This table carries a grinder's work head to and fro on a fixed base, 23 mm each way.

Datum: centre of the work head, at the level of the base's flat ways; y along the stroke, z up.
- Base: y -210 to 280. Its dovetail is 140 wide at z 0, widens at 60 degrees, and is 25 high. Flat ways lie on both sides, out to x ±114; an oil groove runs along each at x ±100, from y -151 to 200.
- Play must be adjustable from the side, x +114.
- Work head: foot 224 x 168 (y) x 14, eight M6 screws at x ±33 and ±98, y ±75. 
- Drive post: 16 mm spigot at x -35, y 190.
- Return spring's bolt: 12 mm, at x 0, y -70.
- Loads: about 30 kg carried; 220 N toward +x at z 102; belt pull 260 N down at x 213; 300 N along y.
- Oil must reach flats and flanks. Coolant and grit.
- 20 a year.

Straight, quiet sliding is the aim, so I choose GJL-300: it damps, scrapes well and slides on iron. It is a full-mould casting, as a lost foam pattern suits 20 a year. Dovetail and seat are milled, and the flat ways scraped.

The wheel's push tips the table with 220 x 0.102 = 22 N m, and the belt adds 260 x 0.099 = 26 N m. The table's own 19 kg and the 30 kg that it carries resist with about 49 x 9.81 x 0.114 = 55 N m. That is a thin margin, so the dovetail must be able to hold the table down.

The table is 411 mm long, from y -181 to 230, and never runs off the base. It is 53 mm high. The head sits in a 14 mm deep pocket, whose shoulders hold it square to the stroke; 13 mm of iron remains under it, above the dovetail.

On the +x side there is room for a gib 10 mm wide, measured level, which makes it 8.7 mm thick, with four M6 screws along it. Four drilled oil holes lead to the two flats and beside the two flanks.

The model, in build123d:

```python
"""Cross table. Here z 0 is the work spindle's axis, 102 above the base's flat ways, where the brief has its z 0; x and y are the brief's."""

from math import radians, sin, tan
from build123d import *

X, Y, Z = Vector(1, 0, 0), Vector(0, 1, 0), Vector(0, 0, 1)
ADD = Mode.ADD
CUT = Mode.SUBTRACT
SLIP = 0.02
PITCH = {3: 0.5, 4: 0.7, 5: 0.8, 6: 1, 8: 1.25, 10: 1.5, 12: 1.75, 16: 2}
DOVETAIL, LAND = tan(radians(30)), 1.5  # flanks at 60 degrees, and the height of the flat on their edges
POINT = tan(radians(31))
AXIS_Z = 1162
GIB_T = 10
WORK = Vector(290, -90, AXIS_Z)
SLIDE_HALF = 114
TABLE_Y = (-181, 230)
CROSS_WAY_Z = -102
CROSS_TOP_Z = -77
TABLE_Z = -49
CROSS_HALF = 70
CROSS_GIB_SCREWS = (-140, -30, 80, 190)
CROSS_GIB_Z = -90
CROSS_ROOF, CROSS_OIL_X, FLANK_OIL_X, CROSS_OIL_Y = CROSS_TOP_Z + 1, 100, 81, 100  # an oiler for each flat way and each flank
CROSS_OILERS = [Vector(x, CROSS_OIL_Y, TABLE_Z) for x in (-CROSS_OIL_X, -FLANK_OIL_X, FLANK_OIL_X, CROSS_OIL_X)]
WAY_WIPER_SCREW = (94, -91)
SHIELD_SCREWS = [(-50, -74), (50, -74)]
LUG_Y = -70
WORK_HEAD_T = 14
WORK_FOOT_HALF, WORK_HEAD_SCREWS = 84, [(x, y) for x in (-98, -33, 33, 98) for y in (-75, 75)]
SPLASH_ANGLE = Vector(-SLIDE_HALF, -135, TABLE_Z)
SPLASH_SCREWS = [(y, -90) for y in (-170, -40, 90, 215)]
WAY_COVER_SCREWS = [(x, -59) for x in (-96, -32, 32, 96)]
ROCKER = Vector(255, 272, 915)
LINK_POST = Vector(ROCKER.X, 100, 1138)


def facing(point, way):
    """The plane at point that looks along way; its y is up unless way is upright."""
    way = Vector(way).normalized()
    return Plane(Vector(point), X if abs(way.Z) > 0.999 else Z.cross(way), way)


def closed(arcs):
    """The wire through (start, middle, end) arcs, or single points, with straight lines between."""
    edges = []
    for arc, following in zip(arcs, arcs[1:] + arcs[:1]):
        if len(arc) == 3:
            edges.append(Edge.make_three_point_arc(*arc))
        if (arc[-1] - following[0]).length > 1e-6:
            edges.append(Edge.make_line(arc[-1], following[0]))
    return Wire(edges)


def corner(before, point, after, r):
    if not r:
        return (point,)
    a, b = (before - point).normalized(), (after - point).normalized()
    half = radians(a.get_angle(b)) / 2
    return point + a * (r / tan(half)), point + (a + b).normalized() * (r / sin(half) - r), point + b * (r / tan(half))


def outline(corners):
    """A face from corners (u, v) or (u, v, radius)."""
    points = [Vector(*c[:2]) for c in corners]
    return Face(closed([corner(points[k - 1], points[k], points[(k + 1) % len(points)], sum(c[2:])) for k, c in enumerate(corners)]))


def rect(u, v, r=0):
    return outline([(u[0], v[0], r), (u[1], v[0], r), (u[1], v[1], r), (u[0], v[1], r)])


def disc(d, u=0, v=0):
    return Face(Wire.make_circle(d / 2, Plane((u, v, 0))))


def both(size):
    return -size, size


def prism(faces, axis, span, mode=ADD):
    """Extrudes along X (u, v = y, z), Y (x, z) or Z (x, y) over span."""
    plane = Plane.YZ if axis.X else Plane.XZ if axis.Y else Plane.XY
    faces = faces if isinstance(faces, list) else [faces]
    extrude([Pos(axis * span[0]) * (plane * f) for f in faces], span[1] - span[0], dir=axis, mode=mode)


def block(x, y, z, mode=ADD, r=0):
    prism(rect(x, y, r), Z, z, mode)


def boss(d, points, way, length, mode=ADD):
    points = points if isinstance(points, list) else [points]
    extrude([facing(p, way) * disc(d) for p in points], length, dir=way, mode=mode)


def holes(d, points, way, depth):
    boss(d, points, way, depth, CUT)


def tap_drill(d, pitch=None):
    return round(d - (pitch or PITCH[d]), 1)


def drilled(d, points, way, depth):
    """Blind holes, with the drill's point beyond depth."""
    points = points if isinstance(points, list) else [points]
    holes(d, points, way, depth)
    add([Solid.make_cone(d / 2, 0, d / 2 * POINT, facing(Vector(p) + way * depth, way)) for p in points], mode=CUT)


def tapped(d, points, way, length, pitch=None):
    """Blind threads, drilled three pitches deeper."""
    drilled(tap_drill(d, pitch), points, way, length + 3 * (pitch or PITCH[d]))
    holes(d, points, way, length)


FOOT_HOLE = 16


def cross_flank(z):
    """Half the width of the cross slide's dovetail at height z."""
    return CROSS_HALF + (z - CROSS_WAY_Z) * DOVETAIL


def cross_dovetail(left, right, low, high, land):
    """The section between two of the cross slide's flanks, moved out by left and right; the edges at height land are cut square."""
    heights = [(low, low + LAND), (low + LAND, low + LAND), (high, high)] if land == low else [(low, low), (high - LAND, high - LAND), (high, high - LAND)]
    return outline([(cross_flank(w) + right, z) for z, w in heights] + [(-cross_flank(w) - left, z) for z, w in heights[::-1]])


def cross_table_casting():
    """The table with its faces at size, before it is drilled."""
    with BuildPart() as p:
        block(both(SLIDE_HALF), TABLE_Y, (CROSS_WAY_Z, TABLE_Z), r=2)
        prism(cross_dovetail(SLIP, GIB_T + 0.5, CROSS_WAY_Z, CROSS_ROOF, CROSS_WAY_Z), Y, TABLE_Y, CUT)
        block(both(SLIDE_HALF), both(WORK_FOOT_HALF), (TABLE_Z - WORK_HEAD_T, TABLE_Z), CUT)
    return p.part


seat = TABLE_Z - WORK_HEAD_T
with BuildPart() as p:
    add(cross_table_casting())
    holes(6, [(x, y, seat) for x, y in WORK_HEAD_SCREWS if abs(x) < CROSS_HALF], -Z, seat - CROSS_ROOF)
    tapped(6, [(x, y, seat) for x, y in WORK_HEAD_SCREWS if abs(x) > CROSS_HALF], -Z, 14)
    tapped(5, SPLASH_ANGLE + X * FOOT_HOLE, -Z, 12)
    holes(12, (0, LUG_Y, CROSS_ROOF), Z, 30)
    holes(16, (LINK_POST.X - WORK.X, LINK_POST.Y - WORK.Y, CROSS_ROOF), Z, 30)
    holes(6, [(SLIDE_HALF, y, CROSS_GIB_Z) for y in CROSS_GIB_SCREWS], -X, 32)
    tapped(5, [(-SLIDE_HALF, y, z) for y, z in SPLASH_SCREWS], X, 12)
    for y, way in zip(TABLE_Y, (Y, -Y)):
        tapped(5, [(x, y, z) for x, z in WAY_COVER_SCREWS], way, 12)
        tapped(5, [(x, y, WAY_WIPER_SCREW[1]) for x in both(WAY_WIPER_SCREW[0])], way, 10)
    tapped(6, CROSS_OILERS, -Z, 8)
    for x, level in ((CROSS_OIL_X, CROSS_WAY_Z), (FLANK_OIL_X, CROSS_ROOF)):
        holes(4, [(side, CROSS_OIL_Y, TABLE_Z) for side in both(x)], -Z, TABLE_Z - level)
    tapped(5, [(SLIDE_HALF, y, z) for y, z in SHIELD_SCREWS], -X, 12)

result = p.part
```
